This is the body of a 1.8 kW servo motor; it holds the stator and joins the two end shields. Stations run back from the motor's mounting face. The front flange, 130 mm square, ends at 13.5 with a 120 mm spigot 8 long; the rear shield begins at 176 with a 122 mm spigot 8 long. An O-ring in each spigot seals its joint. Four M6 screws enter 13 mm from the front and four M5 enter 10 mm from the rear, all on a 134 circle, first at 32 and 58 degrees from level. The steel stator, 122.2 mm across, lies from 46 to 136 and must not turn under 21.5 N m, hot or cold. A 4 mm pin, pressed in from the top at 117 before the stator goes in, stands 2 mm into the bore and guides a groove in the stator. M8 bolt heads, 13 mm across, stand behind the flange's corners on a 145 circle. A 39 mm square tower on top, at 153, takes leads and earth. Four M3 screws hold it, 10.5 mm to either side of its middle and 4.5 mm before and behind it; an M4 screw 8 mm behind the middle holds the earth lug. Coolant splashes it. Other lengths will follow; we need 10,000 a year.

Other lengths rule out a cavity tool, so the body is a 6063-T6 profile, sawn a little long, faced at both ends to 162.5 mm and bored. The 122 bore runs from the rear to 46, where it drops to 120 and leaves a 1 mm shoulder that locates the stator.

A 122.2 stack in a 122 H7 bore is 0.16 to 0.20 tight. Aluminium gains 0.0014 mm per kelvin on the steel, so the grip lasts through a rise of about 115 K.

The corners are notched, which clears the M8 heads by 1.2 mm. Grooves along the flanks add cooling surface; they get shallower where the bore comes close and leave about 2.5 mm of wall. The top keeps a flat 48 wide for the tower's gasket, with a 10 mm hole for the leads and a spot face for the earth lug. The threads in both ends are 16 deep.

The model, in CadQuery:

```python
"""Housing."""

from math import sqrt
import cadquery as cq

PITCH = {3: 0.5, 4: 0.7, 5: 0.8, 6: 1.0}
FRAME = 130
FLANGE_T = 13.5
HALF = FRAME / 2
TIE_CIRCLE, TIE_FRONT, TIE_REAR = 134, 32, 58  # the tie screws' circle and first angles
TIE_THREAD = 16
GROOVE_LAND = 2
RING_LEAD = (0.7, GROOVE_LAND)  # width and length of a bore's lead-in; under 20 degrees for an O-ring
HOUSING_END = 176
FRONT_BORE = 120
NOTCH_X, NOTCH_Y = 41.5, 43.5
TOP_GROOVES, TOP_GROOVE_W = (26, 31.5, 37), 3
SIDE_GROOVES, SIDE_GROOVE_W = [6.8 + 4.8 * k for k in range(8)], 2.4
SHELF_GROOVES, SHELF_GROOVE_W, SHELF_GROOVE_DEPTH = (52.5, 56.5, 60.5), 1.8, 1.1
FLUTE_DEPTH, LEAST_WALL, PROFILE_R = 2.5, 2.6, 0.5
TOWER_AT = 153
LEAD_HOLE = 10
LEAD_AT = (0, 4.5)
TOWER_SCREWS = [(x, y) for x in (-10.5, 10.5) for y in (-4.5, 4.5)]
EARTH_STUD, EARTH_SEAT, EARTH_SINK = (0, -8), 11, 0.2  # the earth lug lies on a bare spot face of the housing
STATOR_D = 122
STACK_START = 46
PIN_HOLE = 3.97
PIN_AT = 117


def motor_top(station, height):
    """A level plane over the motor, its y toward the flange."""
    return cq.Plane(origin=(0, height, station), xDir=(1, 0, 0), normal=(0, 1, 0))


HOUSING_BORE = [
    (STATOR_D / 2 + RING_LEAD[0], HOUSING_END),
    (STATOR_D / 2, HOUSING_END - RING_LEAD[1]),
    (STATOR_D / 2, STACK_START),
    (FRONT_BORE / 2, STACK_START),
    (FRONT_BORE / 2, FLANGE_T + RING_LEAD[1]),
    (FRONT_BORE / 2 + RING_LEAD[0], FLANGE_T),
]


def notched_square():
    """The motor's body, its corners notched to clear the mounting bolts."""
    return (
        cq.Sketch()
        .rect(2 * NOTCH_X, FRAME)
        .rect(FRAME, 2 * NOTCH_Y)
        .circle(HALF - 0.2)
        .clean()
        .vertices()
        .fillet(1)
        .reset()
    )


def housing_profile():
    s = notched_square()
    rounded = [v.Center() for v in s.vertices().vals()]
    s.reset()
    quarters = [(a, b) for a in (-1, 1) for b in (-1, 1)]
    s.push([(a * x, b * HALF) for x in TOP_GROOVES for a, b in quarters])
    s.rect(TOP_GROOVE_W, 2 * FLUTE_DEPTH, mode="s").reset()
    s.push([(a * x, b * NOTCH_Y) for x in SHELF_GROOVES for a, b in quarters])
    s.rect(SHELF_GROOVE_W, 2 * SHELF_GROOVE_DEPTH, mode="s").reset()
    for y in SIDE_GROOVES:
        depth = min(FLUTE_DEPTH, HALF - sqrt((STATOR_D / 2 + LEAST_WALL) ** 2 - y ** 2))
        s.push([(a * HALF, b * y) for a, b in quarters])
        s.rect(2 * depth, SIDE_GROOVE_W, mode="s").reset()
    return (
        s.vertices()
        .filter(lambda v: all((v.Center() - c).Length > 1e-4 for c in rounded))
        .fillet(PROFILE_R)
        .reset()
    )


# The edge break that the mill cuts round the ribs at both ends is not drawn
housing = (
    cq.Workplane("XY", origin=(0, 0, FLANGE_T))
    .placeSketch(housing_profile())
    .extrude(HOUSING_END - FLANGE_T)
)
bore = (
    cq.Workplane("XZ")
    .polyline(HOUSING_BORE + [(0, FLANGE_T), (0, HOUSING_END)])
    .close()
    .revolve(360, (0, 0), (0, 1))
)
housing = housing.cut(bore)

for d, first, face, way in ((6, TIE_FRONT, FLANGE_T, 1), (5, TIE_REAR, HOUSING_END, -1)):
    ties = cq.Workplane("XY", origin=(0, 0, face)).polarArray(TIE_CIRCLE / 2, first, 360, 4)
    housing = housing.cut(ties.circle(d / 2).extrude(way * TIE_THREAD, combine=False))
    housing = housing.cut(
        ties.circle((d - PITCH[d]) / 2).extrude(way * (TIE_THREAD + 3 * PITCH[d]), combine=False)
    )

top = motor_top(TOWER_AT, HALF)
for d, spots in (
    (LEAD_HOLE, [LEAD_AT]),
    (3, TOWER_SCREWS),
    (4, [EARTH_STUD]),
    (PIN_HOLE, [(0, TOWER_AT - PIN_AT)]),
):
    housing = housing.cut(cq.Workplane(top).pushPoints(spots).circle(d / 2).extrude(-8))
housing = housing.cut(
    cq.Workplane(top).pushPoints([EARTH_STUD]).circle(EARTH_SEAT / 2).extrude(-EARTH_SINK)
)

result = housing
```
